A swamped survey boat floats partly on the air shut in its bow, and this wall, 1,172 mm from the stern, is what shuts it in; 100 are needed a year. It is bonded all round inside plastic skins that narrow forward, where the room is about 430 mm wide beside the seam (z 230 above the keel) and 450 mm in the seam's groove, and reaches from z 42 to z 335 on the centreline. Through it go an inspection port with a 108 mm body and 136 mm flange at y 0, z 256, and two M16 fittings at y ±180, z 250, and it must hold about 0.3 m head of water from aft.

A 0.3 m head is 3 kPa; on roughly 0.1 m² that is 300 N, spread along a bonded edge. A flat 5 mm ABS sheet is enough to try, and bonds to the skins with the same adhesive as the other plastic joints. Routing cuts outline and holes in one set-up without a tool of its own.

The outline follows the section at the wall's forward face. The boat narrows forward, so a square-cut edge taken there goes in without bevelling, and adhesive fills the slight gap at the aft face. At the seam, where both skins flare into their flanges, the sheet runs out into the groove as a tip, cut back by 3 mm so it can't hold the flanges apart. The port's hole is 108.4 mm and the two fittings get 16.5 mm.

The part in FreeCAD (millimetres):

```python
"""Bulkhead. It shuts off the bow, whose air keeps a flooded boat afloat together with the foam. It is drawn lying flat: x runs to port, y up from the keel, z forward from its aft face."""

import math
import FreeCAD as App
import Part
from FreeCAD import Vector

CLEAR = {3: 3.4, 4: 4.5, 5: 5.5, 6: 6.6, 8: 8.4, 16: 16.5, 20: 20.5}


def tan(degrees):
    return math.tan(math.radians(degrees))


SEAM_Z = 230
HULL_WALL = 3
DECK_WALL = 3
SHEER = ((1080, 246), (1502, 127))  # the straight run abreast of the bulkhead: x, y
ROOT_BLEND, COVE, COVE_LEAN = 5, 4, 50  # bonding flange under the fender

# the stations around the bulkhead: x, rake, blend, then the points (y, z) from the seam to the middle; the first row holds the blends at the inner points
HULL_LINES = (
    (6, 6, 26, 16, 30, 30, 12),
    (720, 0, 20, (297, 230), (295, 198), (289, 186), (283, 97), (251, 72), (220, 50), (188, 25), (156, 0)),
    (930, 0, 14, (268, 230), (266, 198), (261, 186), (256, 103), (230, 78), (205, 53), (180, 27), (156, 0)),
    (1080, 0, 110, (246, 230), (244, 198), (240, 186), (235, 106), (198, 87), (162, 66), (126, 44), (92, 22)),
    (1340, 0, 56, (173, 230), (171, 198), (168, 186), (162, 114), (134, 102), (106, 90), (80, 79), (56, 69)),
    (1462, -0.28, 28, (138, 230), (137, 198), (134, 186), (128, 128), (106, 117), (84, 110), (60, 104), (36, 99)))
DECK_LINES = (
    (10, 6, 9, 5, 5),
    (975, 0, 30, (262, 230), (237, 283), (219, 320), (203, 353), (140, 356), (76, 357)),
    (1090, 0, 50, (243, 230), (224, 278), (211, 310), (198, 334), (135, 342), (72, 346)),
    (1380, 0, 32, (162, 230), (153, 262), (147, 284), (140, 305), (94, 315), (48, 321)),
    (1462, -0.22, 24, (138, 230), (133, 254), (128, 274), (123, 292), (82, 300), (42, 304)))
BULKHEAD_THICK = 5
BULKHEAD_X = 1172
BULKHEAD_LEAD = (180, 250)
BULKHEAD_BREATHER = (-180, 250)
PORT_Z = 256
PORT_CUT = 108
BULKHEAD_TIP = 3  # it runs out into the seam's groove to within this of the flanges' joint; the seam's adhesive fills the rest
PANEL_THREAD = 16
SECTION_X = BULKHEAD_X + BULKHEAD_THICK


def eased(points, blends):
    """A line with a blend at each inner corner: its two ends, and for each corner the blend's start, the corner and the blend's end."""
    out = [points[0]]
    for before, at, after, blend in zip(points, points[1:], points[2:], blends):
        reach = min(blend, 0.46 * (at - before).Length, 0.46 * (after - at).Length)
        out += [at + (before - at).normalize() * reach, at, at + (after - at).normalize() * reach]
    return out + [points[-1]]


def ways(line, k):
    """The directions of a line before and after its point k."""
    return [(line[n + 1] - line[n]).normalize() for n in (k - 1, k) if 0 <= n < len(line) - 1]


def mean(vectors):
    return sum(vectors, Vector()) * (1.0 / len(vectors))


def station(row):
    """A station's whole section, from the port seam to the starboard seam."""
    x, rake, _, *half = row
    half = [Vector(x + rake * abs(z - half[0][1]), y, z) for y, z in half]
    return half + [Vector(p.x, -p.y, p.z) for p in reversed(half)]


def control_net(lines, wall):
    """Points and weights of the flats and blends that the lines give, moved in by wall."""
    blends, *rows = lines
    cage = [station(row) for row in rows]
    seam, up = cage[0][0].z, math.copysign(1, cage[0][1].z - cage[0][0].z)
    along = [eased(run, [row[2] for row in rows[1:-1]]) for run in zip(*cage)]
    grid = [eased(line, blends + blends[::-1]) for line in zip(*along)]
    columns, net = list(zip(*grid)), []
    for i, line in enumerate(grid):
        net.append([])
        for k, point in enumerate(line):
            across, ahead = ways(line, k), ways(columns[k], i)
            inward = mean([v.cross(u).normalize() * up for u in across for v in ahead])
            point = point + inward * (wall / inward.dot(inward))
            if len(across) == 1:
                point = point - across[0] * ((point.z - seam) / across[0].z)
            net[-1].append((point, mean(across).Length * mean(ahead).Length))
    return net


def skin(lines, wall):
    """The surfaces that the bulkhead's plane crosses, from the port seam to the middle one."""
    net = control_net(lines, wall)

    def spans(count):
        return [range(k, k + (3 if k % 3 == 1 else 2)) for k in range(count - 1) if k % 3 != 2]

    ahead = next(span for span in spans(len(net)) if net[span[-1]][0][0].x > SECTION_X)
    surfaces = []
    for across in spans(len(net[0])):
        poles, weights = ([[net[i][k][n] for k in across] for i in ahead] for n in (0, 1))
        surface = Part.BSplineSurface()
        surface.buildFromPolesMultsKnots(
            poles, [len(ahead)] * 2, [len(across)] * 2, [0.0, 1.0], [0.0, 1.0],
            False, False, len(ahead) - 1, len(across) - 1, weights)
        surfaces.append(surface)
    return surfaces[:len(surfaces) // 2 + 1]


def solve(f):
    """The parameter from 0 to 1 at which f changes its sign."""
    low, high, end = 0.0, 1.0, f(1.0) > 0
    for _ in range(50):
        middle = (low + high) / 2
        if (f(middle) > 0) == end:
            high = middle
        else:
            low = middle
    return (low + high) / 2


def station_parameter(surface, v):
    return solve(lambda u: surface.value(u, v).x - SECTION_X)


def section_point(surface, v):
    """A point of a surface's section, laid flat: y to the right, z up."""
    p = surface.value(station_parameter(surface, v), v)
    return Vector(p.y, p.z, 0)


def section_points(surface, start=0.0):
    return [section_point(surface, start + (1 - start) * n / 16) for n in range(17)]


def curve(points):
    spline = Part.BSplineCurve()
    spline.interpolate(points)
    return spline.toShape()


def line(a, b):
    return Part.LineSegment(a, b).toShape()


hull = skin(HULL_LINES, HULL_WALL)
deck = skin(DECK_LINES, DECK_WALL)

# blend from the hull's side to its flange; the plane cuts it at a slant, which stretches it sideways
radius = ROOT_BLEND + HULL_WALL
normal = hull[0].normal(station_parameter(hull[0], 0.0), 0.0)
stretch = math.hypot(normal.x, normal.y) / abs(normal.y)
lean = math.atan(-normal.z / normal.y / stretch)
hull_tip = section_point(hull[0], 0.0).x + radius * stretch * tan(45 - math.degrees(lean) / 2)
ellipse = Part.Ellipse(Vector(hull_tip, SEAM_Z - radius, 0), radius * stretch, radius)
hull_blend = Part.ArcOfEllipse(ellipse, math.pi / 2, math.pi - lean).toShape()
touch = ellipse.value(math.pi - lean)
hull_side = section_points(hull[0], solve(lambda v: section_point(hull[0], v).y - touch.y))
hull_side[0] = touch

# slope from the deck's flange to its side, and the blend at its foot
radius = 2 * ROOT_BLEND + DECK_WALL
(x1, y1), (x2, y2) = SHEER
sheer_slope = (y2 - y1) / (x2 - x1)
stretch = math.hypot(1, sheer_slope)
foot = y1 + sheer_slope * (SECTION_X - x1) + (COVE - DECK_WALL * tan(45 - COVE_LEAN / 2)) * stretch
deck_tip = foot + radius * tan(45 - COVE_LEAN / 2) * stretch
half_width = deck_tip - BULKHEAD_TIP
ellipse = Part.Ellipse(Vector(deck_tip, SEAM_Z + radius, 0), radius * stretch, radius)
blend_top = math.radians(180 + COVE_LEAN)
blend_end = 1.5 * math.pi - math.asin(BULKHEAD_TIP / (radius * stretch))
deck_blend = Part.ArcOfEllipse(ellipse, blend_top, blend_end).toShape()


def beyond_slope(v):
    p = section_point(deck[0], v)
    return p.x - (foot - (p.y - SEAM_Z) * tan(COVE_LEAN) * stretch)


deck_side = section_points(deck[0], solve(beyond_slope))

# the port half, from the keel up to the deck
port = [curve(section_points(s)) for s in reversed(hull[1:-1])]
port += [
    curve(hull_side),
    hull_blend,
    line(Vector(hull_tip, SEAM_Z, 0), Vector(half_width, SEAM_Z, 0)),
    line(Vector(half_width, SEAM_Z, 0), ellipse.value(blend_end)),
    deck_blend,
    line(ellipse.value(blend_top), deck_side[0]),
    curve(deck_side),
]
port += [curve(section_points(s)) for s in deck[1:-1]]
starboard = [e.mirror(Vector(0, 0, 0), Vector(1, 0, 0)) for e in reversed(port)]
keel = curve(section_points(hull[-1]))
roof = curve(section_points(deck[-1]))

profile = Part.Face(Part.Wire([keel, *port, roof, *starboard]))
bulkhead = profile.extrude(Vector(0, 0, BULKHEAD_THICK))

holes = [Part.makeCylinder(CLEAR[PANEL_THREAD] / 2, BULKHEAD_THICK, Vector(x, y, 0))
         for x, y in (BULKHEAD_LEAD, BULKHEAD_BREATHER)]
holes.append(Part.makeCylinder(PORT_CUT / 2 + 0.2, BULKHEAD_THICK, Vector(0, PORT_Z, 0)))
for hole in holes:
    bulkhead = bulkhead.cut(hole)

result = bulkhead
Part.show(result)
```
